The wheeled base of a 75 kg exhibit needs a cross member at its front and another at its back, six a year in all. Two side rails, 40 mm square, butt against it with their middles 300 mm left and right of centre, and at the front an 80 mm wide rail meets it in the middle, all joined by brackets with M8 screws. Front castors with M8 stems sit under it 262 mm each side, a tray is screwed on top at the back 157 mm each side, and the base may be no wider than 800 mm.

Everything that meets this rail needs an M8 fixing, on three different faces and at different places front and back. Slotted 40 × 40 profile in 6063 gives that without drilling: slot nuts go wherever a bracket, castor or tray screw falls. One saw cut at each end is the only work, and the front and back pieces are identical.

The side rails' outer faces are 320 mm from the middle. I cut the rail to 700 mm, so it runs 30 mm past them on each side and stays 100 mm inside the width limit. The 8.2 mm slots have lips 4.5 mm thick for the nuts to pull on. The 6.8 mm core hole stays untapped, as nothing is screwed to the ends.

CAD program (OpenSCAD, mm):

```openscad
// End rail. Its length runs along z from one end at z = 0, so the middle of the base is at z = 350.

$fn = 96;

PROFILE = 40;
SLOT = 8.2;
SLOT_LIP = 4.5;
SLOT_DEEP = 12.2;
SLOT_WIDE = 20;
CORE = 6.8;
STAND_W = 700;

CHAMFER = 1;
VOID = 5;
VOID_SPACING = PROFILE - 9.4;
eps = 0.01;

// One slot, open at y = 0 and going in along +y.
module slot() {
    side = [
        [-SLOT / 2, -eps],
        [-SLOT / 2, SLOT_LIP],
        [-SLOT_WIDE / 2, SLOT_LIP],
        [-SLOT_WIDE / 2, SLOT_LIP + 2.5],
        [-4.8, SLOT_DEEP]
    ];
    polygon(concat(side, [for (i = [len(side) - 1 : -1 : 0]) [-side[i][0], side[i][1]]]));
}

// Slotted 40 x 40 profile: its rim, its core hole, and the voids in its corners.
module profile_outline() {
    difference() {
        hull() {
            square([PROFILE, PROFILE - 2 * CHAMFER], center = true);
            square([PROFILE - 2 * CHAMFER, PROFILE], center = true);
        }
        for (turn = [0 : 90 : 270])
            rotate(turn) translate([0, -PROFILE / 2]) slot();
        for (s = [-1, 1], t = [-1, 1])
            translate([s * VOID_SPACING / 2, t * VOID_SPACING / 2])
                square(VOID, center = true);
        circle(d = CORE);
    }
}

module make_rail(length) {
    linear_extrude(height = length) profile_outline();
}

make_rail(STAND_W);
```
